Design the front cover of a petrol-electric drone. It closes the body over the generator and keeps out rain. Measure from the body's centre in the plane of the arms, y forward and z up.

- Behind it, the canopy ends at y = 350. There it is 442 wide at z = 0 and 361 high, a squarish arch (superellipse of power 3) whose sides lean in by 2.5°. The outside must run on smoothly.
- Below it, the hull's top is at z = 22. Its edge has half widths of 194 at y = 432, 156 at 462 and 108 at 482, and closes at about 500.
- The hull offers an M4 thread on each flank at y = 375 and 455, z = 29. Each points square to the cover's outside, and its boss ends 1.25 mm under it. The hull is bonded by hand, so these stray by about a millimetre.
- Inside, the generator is 140 across about z = 125 and its shaft reaches y = 401. A heat shield at y = 350 rises to z = 336.

It carries only airflow and handling. It comes off for service. 60 a year.

This is a large, plain shell with almost no load, and 60 a year justify one simple tool but no mould. I draw it from ASA sheet, which stands sun and rain, over a male tool.

The tool stands on the seam and the sheet is drawn along y. From the seam forward, width and height only shrink, so the shell lifts off without an undercut. The wall is 1.2 mm.

The outline continues the canopy's arch and closes at y = 500 with a blunt, rounded end, well clear of the shaft at 401. The rear edge is trimmed at 350.4 for an open seam of 0.4 mm. Left bare, this seam would let rain drip on to the generator, and a lap formed behind it would be an undercut on the tool. So I cover it with weatherproof tape, 25 mm wide, from hull to hull over the top. Centred on the seam, the tape ends at y = 363, clear of the washers at 375. It is peeled off before this cover or the canopy is lifted, and new tape goes on clean, dry skin before the next flight. The lower edge is at 22.2, just clear of the hull.

Four 7 mm holes take the M4 screws. That leaves 1.5 mm all round for the hull's errors, and wide washers cover the holes.

The part in FreeCAD (millimetres):

```python
"""Nose. Formed in ASA like the canopy."""

import math
import FreeCAD as App
import Part
from FreeCAD import Vector

DECK_Z = 22  # top of the hull
SEAM = 0.4  # open seam between covers, taped over against rain
FAR = 700  # reaches past everything on the body
SKIN = 1.2
RIM_Z = DECK_Z + 0.2
CANOPY_LEAN = 2.5  # draft at the rim, degrees
CANOPY_PLAN = [(-430, 84), (-310, 132), (-200, 163), (-70, 189), (60, 204), (230, 220), (350, 221), (432, 194), (482, 108), (500, 0)]  # y, half width
CANOPY_CREST = [(-430, 208), (-281, 270), (-100, 324), (93, 357), (250, 367), (350, 361), (430, 324), (483, 222), (500, 0)]  # y, height
CANOPY_FULLNESS = [(-430, 3.2), (-200, 3.0), (60, 2.7), (350, 3.0), (500, 2.5)]  # y, 2 is an ellipse
NOSE_SEAM = 350
COVER_SCREW_Y, COVER_SCREW_Z = (-295, -232, -165, 70, 325, 375, 455), 29
COVER_HOLE = 7


def lookup(table, at):
    """The second column of a rising table at a value of its first."""
    low, high = 0, len(table)
    while low < high:
        middle = (low + high) // 2
        if at < table[middle][0]:
            high = middle
        else:
            low = middle + 1
    k = min(max(low, 1), len(table) - 1)
    (a, u), (b, v) = table[k - 1], table[k]
    return u + (v - u) * (at - a) / (b - a)


def spaced(points, spans):
    """Points at even distances along a fine polyline."""
    run = [0]
    for a, b in zip(points, points[1:]):
        run.append(run[-1] + math.dist(a, b))
    tables = [list(zip(run, column)) for column in zip(*points)]
    return [[lookup(table, run[-1] * k / spans) for table in tables] for k in range(spans + 1)]


def power(value, n):
    return math.copysign(abs(value) ** (2 / n), value) if abs(value) > 1e-9 else 0


def guide(points, inset):
    """A guide curve of the canopy as a table, inset along its normal. It ends square at the nose."""
    points = [Vector(y, value, 0) for y, value in points]
    start = points[1] - points[0]
    start.normalize()
    curve = Part.BSplineCurve()
    curve.interpolate(Points=points, InitialTangent=start, FinalTangent=Vector(0, -1, 0))
    edge = curve.toShape()
    length = curve.length()
    table = []
    for k in range(601):
        u = curve.parameterAtDistance(length * k / 600, curve.FirstParameter)
        p, tangent = edge.valueAt(u), edge.tangentAt(u)
        table.append((p.x + tangent.y * inset, p.y - tangent.x * inset))
    return table


def canopy_section(y, half, high, inset):
    n, lean = lookup(CANOPY_FULLNESS, y), math.tan(math.radians(CANOPY_LEAN))
    n += 1.4 * (n - 2) * inset / math.sqrt(half * high)  # an inner skin is a little fuller, so that the wall is even
    turns = [math.pi * k / 360 for k in range(361)]
    fine = [((half - lean * high * power(math.sin(t), n)) * power(math.cos(t), n), high * power(math.sin(t), n)) for t in turns]
    points = [Vector(x, y, z) for x, z in spaced(fine, 24)]
    curve = Part.BSplineCurve()
    curve.interpolate(Points=points, Parameters=[float(k) for k in range(25)])
    return Part.Wire([curve.toShape(), Part.makeLine(points[-1], points[0])])


def skin(inset, y0, y1):
    """The body of canopy, nose and tail from y0 to y1, standing on the plane of the arms."""
    plan, crest = guide(CANOPY_PLAN, inset), guide(CANOPY_CREST, inset)
    y1 = min(y1, plan[-1][0] - 0.4)
    stations = [y1 - (y1 - y0) * (1 - k / 400) ** 2 for k in range(401)]
    rows = spaced([(y, lookup(plan, y), lookup(crest, y)) for y in stations], 17)
    sections = [canopy_section(y, lookup(plan, y), lookup(crest, y), inset) for y, _, _ in rows]
    return Part.makeLoft(sections, True, False, False, 8)


def block(x0, x1, y0, y1, z0, z1):
    return Part.makeBox(x1 - x0, y1 - y0, z1 - z0, Vector(x0, y0, z0))


def rod(d, start, way, length):
    return Part.makeCylinder(d / 2, length, start, way)


def cover_seats(body):
    """Where the screws of the nose bear on the right side: points and normals that look outward."""
    seats = []
    for y in COVER_SCREW_Y:
        if y < NOSE_SEAM:
            continue
        line = Part.makeLine(Vector(0, y, COVER_SCREW_Z), Vector(FAR, y, COVER_SCREW_Z))
        point = max((v.Point for v in line.common(body).Vertexes), key=lambda p: p.x)
        face = min(body.Faces, key=lambda f: f.distToShape(Part.Vertex(point))[0])
        normal = face.normalAt(*face.Surface.parameter(point))
        seats.append((point, normal * math.copysign(1, normal.x)))
    return seats


def flipped(v):
    """The same point or direction on the left side."""
    return Vector(-v.x, v.y, v.z)


def cover_holes(body):
    holes = []
    for point, normal in cover_seats(body):
        for p, way in ((point, normal), (flipped(point), flipped(normal))):
            holes.append(rod(COVER_HOLE, p - way * 4, way, 8))
    return holes


NOSE_SKIN = (NOSE_SEAM - 30, FAR)

body = skin(0, *NOSE_SKIN)
nose = body.common(block(-FAR, FAR, NOSE_SEAM + SEAM, FAR, RIM_Z, FAR))
nose = nose.cut(skin(SKIN, *NOSE_SKIN))
for hole in cover_holes(body):
    nose = nose.cut(hole)

result = nose
Part.show(result)
```
